This part is the fixed heart of a miniature outrunner motor: it carries two bearings and the stator, and stands on a drone's arm. Heights are from the arm's top face, on the motor's axis.

- Arm: three M1.4 screws on a 6.6 mm circle come up from below, to 1.0 mm.
- Bearings: 4 mm outside, 1.5 mm bore, 1.2 mm wide. The lower one starts at 0.05 mm; the upper one ends at 3.2 mm, where the shaft's shoulder rests on it.
- Stator: bore 4.83 mm, 2 mm high, underside at 1.75 mm. Its coils hang 0.3 mm lower, from 2.95 to 4.45 mm radius.
- Rotor: magnets turn 0.15 mm outside the stator, down to 1.65 mm. A hub turns above 3.35 mm.

It must take a 10 N upward knock and 2 mN m of torque. Air should reach the coils. Make 12,000 a year.

The 0.15 mm gap between stator and magnets rules the design: both bearing seats and the stator's seat must share one axis. They are turned in one chucking, after the feet have been milled on the end of the slug. 6061-T6 cuts cleanly and is light.

The tube is 4.8 mm outside, which leaves 0.03 mm on the diameter for adhesive in the stator's bore. The bearing seats are 3.99 mm, a light press. Between them a 3.2 mm bore leaves a shoulder, which stops both bearings at their heights. A 5.6 mm step at 1.75 mm sets the stator's height and stays inside the coils.

The foot is 1.2 mm thick, with three lobes of 1.4 mm radius round tapped M1.4 holes. The screws fill 1.0 mm of thread and end 0.45 mm under the coils. Between the lobes the foot is cut back, so air can pass up to the windings.

CAD program (FreeCAD, mm):

```python
"""Motor base."""

import math
import FreeCAD as App
import Part
from FreeCAD import Vector

M14 = 1.4
MOTOR_PCD = 6.6  # three M1.4 on a 6.6 mm circle, the 1002 motor's standard mount
BEARING_D = 4
BEARING_W = 1.2
BEARING_GRIP = 0.01
FOOT_T, FOOT_LOBE_R, FOOT_HUB_D, FOOT_BLEND = 1.2, 1.4, 6.2, 1
TUBE_D, TUBE_H, TUBE_BORE, SEAT_D, LEAD_IN = 4.8, 3.2, 3.2, 5.6, 0.1
LOWER_BEARING_Z = 0.05
STATOR_Z = 1.75


def polar(radius, angle):
    return Vector(radius * math.cos(math.radians(angle)), radius * math.sin(math.radians(angle)), 0)


def turned(profile):
    """A solid of revolution about z, from points (radius, z)."""
    points = [Vector(r, 0, z) for r, z in profile]
    face = Part.Face(Part.makePolygon(points + points[:1]))
    return face.revolve(Vector(0, 0, 0), Vector(0, 0, 1), 360)


MOTOR_ANGLES = (0, 120, 240)
MOTOR_HOLES = [polar(MOTOR_PCD / 2, angle) for angle in MOTOR_ANGLES]


def foot_outline():
    """The hub and its three lobes, with the corners between them blended."""
    hub_r = FOOT_HUB_D / 2
    # the blend's centre, seen from the hub's centre and from the lobe's
    from_hub, from_lobe = hub_r + FOOT_BLEND, FOOT_LOBE_R + FOOT_BLEND
    reach = MOTOR_PCD / 2
    turn = math.degrees(math.acos((from_hub**2 + reach**2 - from_lobe**2) / (2 * from_hub * reach)))

    def blend(hole, angle):
        """The blend's ends on the hub and on the lobe, and its middle."""
        centre = polar(from_hub, angle)
        on_hub = polar(hub_r, angle)
        on_lobe = hole + (centre - hole) * (FOOT_LOBE_R / from_lobe)
        inward = (on_hub + on_lobe) * 0.5 - centre
        middle = centre + inward * (FOOT_BLEND / inward.Length)
        return on_hub, middle, on_lobe

    edges = []
    for hole, angle in zip(MOTOR_HOLES, MOTOR_ANGLES):
        hub_1, middle_1, lobe_1 = blend(hole, angle - turn)
        hub_2, middle_2, lobe_2 = blend(hole, angle + turn)
        edges += [
            Part.Arc(hub_1, middle_1, lobe_1).toShape(),
            Part.Arc(lobe_1, polar(reach + FOOT_LOBE_R, angle), lobe_2).toShape(),
            Part.Arc(lobe_2, middle_2, hub_2).toShape(),
            Part.Arc(hub_2, polar(hub_r, angle + 60), polar(hub_r, angle + 120 - turn)).toShape(),
        ]
    return Part.Face(Part.Wire(edges))


seat = (BEARING_D - BEARING_GRIP) / 2
lower, upper = LOWER_BEARING_Z + BEARING_W, TUBE_H - BEARING_W

base = foot_outline().extrude(Vector(0, 0, FOOT_T))
base = base.fuse(turned([(0, FOOT_T), (SEAT_D / 2, FOOT_T), (SEAT_D / 2, STATOR_Z), (TUBE_D / 2, STATOR_Z), (TUBE_D / 2, TUBE_H - LEAD_IN), (TUBE_D / 2 - LEAD_IN, TUBE_H), (0, TUBE_H)])).removeSplitter()
base = base.cut(turned([(0, 0), (seat + LEAD_IN, 0), (seat, LEAD_IN), (seat, lower), (TUBE_BORE / 2, lower), (TUBE_BORE / 2, upper), (seat, upper),
                        (seat, TUBE_H - LEAD_IN), (seat + LEAD_IN, TUBE_H), (0, TUBE_H)]))
for hole in MOTOR_HOLES:
    base = base.cut(Part.makeCylinder(M14 / 2, FOOT_T, hole))

result = base.removeSplitter()
Part.show(result)
```
